- Job: hold a robot arm's cable harness on the axis of its forearm joint, so that the wires twist ahead of this point and lie still behind it.
- Datum: the joint axis where it crosses the elbow housing's flat rear face. x runs forward into the housing, y sideways, z up.
- Housing: two M4 threads in the rear face at y = 48 and 57.5, z = 0. The opening beside them spans y ±43 and z −36 to 42.
- Harness: about 16 mm thick, centred on the axis, held with a cable tie about 54 mm inside the face.
- Room: a motor begins at x = 75. Behind the face, a cover's screw channels leave z −20 to 9 free.
- Load: the joint turns ±230°; a fitter may pull with 50 N.
- The tie must not creep off, nor the wires chafe.
- 300 a year.

The fixing is beside the opening and the harness is deep inside it, so I need an arm that goes across and then in. One bend in 3 mm steel sheet does that, laser-cut without any tool. The foot is 55 mm long and 14 mm wide, which fits between the screw channels. The tongue reaches 68 mm forward from the foot's outer face, ending 10 mm short of the motor.

I set the tongue 8 mm beside the axis, so the harness lies against it and is centred. A head 38 mm wide carries two closed slots of 6 × 5.5 mm. One tie goes through both and round the harness, and the 8 mm bar above the slots keeps it from slipping off. The flat head also takes a soft edge cap.

A 50 N pull at the tie bends the tongue with 50 × 54 / 21 mm³ ≈ 130 MPa, well below S355's yield. Tumbling takes off the laser's burr, and zinc keeps rust away.

The model, in build123d:

```python
"""J4 tie bracket.

The origin is where the outer faces of foot and tongue would meet, at x = -3, y = 8, z = 0 from the brief's datum.
X, Y and Z here are the brief's y, z and x.
"""

import math
from build123d import *

CLEAR = {3: 3.4, 4: 4.5, 5: 5.5, 6: 6.6, 8: 9, 10: 11, 16: 17.5}
THICK = 3


def polar(radius, angle, centre=(0, 0)):
    return centre[0] + radius * math.cos(math.radians(angle)), centre[1] + radius * math.sin(math.radians(angle))


def grid(us, vs):
    return [(u, v) for u in us for v in vs]


J4_TIE_HEIGHT = 68
J4_TIE_REACH = 25
TIE_WIDTH = 14
TIE_FOOT = 30
TIE_HOLES = (15, 24.5)
TIE_HEAD = (38, 17)
TIE_BAR, TIE_SLOT, TIE_EAR = 8, (6, 5.5), 12.5  # a closed slot under the bar of each ear keeps the tie from creeping off
WAYS = {"+X": (1, 0, 0), "-X": (-1, 0, 0), "+Y": (0, 1, 0), "-Y": (0, -1, 0), "+Z": (0, 0, 1), "-Z": (0, 0, -1)}


def seat(way, level, at=(0, 0)):
    """The plane that looks along way; level lies on that axis, at on the two others."""
    origin = list(at[:2])
    origin.insert("XYZ".index(way[1]), level)
    return Plane(tuple(origin), x_dir=(0, 1, 0) if way[1] == "X" else (1, 0, 0), z_dir=WAYS[way])


def tie_holes(at, angle):
    """The places of the two screw holes, measured from a point on the foot along an angle."""
    return [polar(reach, angle, at) for reach in TIE_HOLES]


def angle_section(leg_u, leg_v, t):
    """The section of a sheet bent at a right angle about the origin, its outer faces on the axes; inner radius t."""
    with BuildSketch() as sketch:
        Polygon((0, 0), (leg_u, 0), (leg_u, t), (t, t), (t, leg_v), (0, leg_v), align=None)
        fillet(sketch.vertices().sort_by_distance((t, t, 0))[0], t)
        fillet(sketch.vertices().sort_by_distance((0, 0, 0))[0], 2 * t)
    return sketch.face()


def tie_head():
    """The head of a tie bracket, about the middle of its top edge."""
    with BuildSketch() as sketch:
        RectangleRounded(*TIE_HEAD, 3, align=(Align.CENTER, Align.MAX))
        with Locations(*grid((-TIE_EAR, TIE_EAR), (-TIE_BAR,))):
            RectangleRounded(*TIE_SLOT, 1, align=(Align.CENTER, Align.MAX), mode=Mode.SUBTRACT)
    return sketch.face()


height = J4_TIE_HEIGHT
reach = J4_TIE_REACH

with BuildPart() as part:
    extrude(Plane.XZ * angle_section(TIE_FOOT + reach, height, THICK), TIE_WIDTH / 2, both=True)
    with Locations(*tie_holes((reach, 0), 0)):
        Hole(CLEAR[4] / 2)
    extrude(seat("+X", 0, (0, height)) * tie_head(), THICK, dir=(1, 0, 0))

result = part.part
```
